- Covers the top or bottom of a fuel cell stack between its two end plates, so that the cooling air goes through the cells and not past them.
- Datum: the middle of the stack's top; x across, y along the stack, in mm.
- End plates: outer faces at y = ±113.4; M3 threads at (±18, ±106.9), pointing up.
- The stack's length varies by up to 2 mm from one to the next.
- Air ducts on both sides reach over the band with lips that start at x = ±10 and end at y = ±97.8, short of the screws. The lips lie only 0.7 mm further out than the end plates' faces.
- Load: slight air pressure, and vibration.
- Damp, warm air; twenty a year.

With 0.7 mm under the duct lips, the band has to be thin sheet. I use 0.38 mm stainless steel 304: stiff enough to span the cells at that thickness, and safe from rust in damp air.

It is 49 mm wide, so each long edge runs 14.5 mm under a lip. That overlap all but closes the air path without a seal, and it covers the thin edges as far as the lips reach. The last 15.6 mm at each end, with the short edges, lies bare.

The band is 226.8 mm long and ends flush with the end plates' outer faces. Its four screw holes are slots, 3.4 mm wide and 5.4 mm long along the stack. They take up the 2 mm by which the stacks differ, so one band fits all.

It is a flat laser-cut strip with 3 mm corners, deburred all round, as its bare ends could cut a hand.

The part in build123d (millimetres):

```python
"""Stack band."""

from build123d import *

CLEAR = {3: 3.4, 4: 4.5, 5: 5.5, 6: 6.6}
PACK_L = 196
COLLECTOR_T = 0.61
INSULATOR_FLOOR = 1.8
COLLECTOR_Y = PACK_L / 2 + COLLECTOR_T
PLATE_Y = COLLECTOR_Y + INSULATOR_FLOOR
PLATE_T = 13
LENGTH_PLAY = 2  # slots and gaps that take up the scatter of a stack's length
EDGE_X = 18
EDGE_Y = PLATE_Y + PLATE_T / 2
BAND_T = 0.38
BAND_W = 49


def corners(w, h):
    return [(x * w / 2, y * h / 2) for x, y in ((1, 1), (-1, 1), (-1, -1), (1, -1))]


def slots(d, points):
    with Locations(*points):
        SlotOverall(d + LENGTH_PLAY, d, rotation=90, mode=Mode.SUBTRACT)


EDGE_HOLES = corners(2 * EDGE_X, 2 * EDGE_Y)

with BuildPart() as band:
    with BuildSketch():
        RectangleRounded(BAND_W, 2 * (PLATE_Y + PLATE_T), 3)
        slots(CLEAR[3], EDGE_HOLES)
    extrude(amount=BAND_T)

result = band.part
```
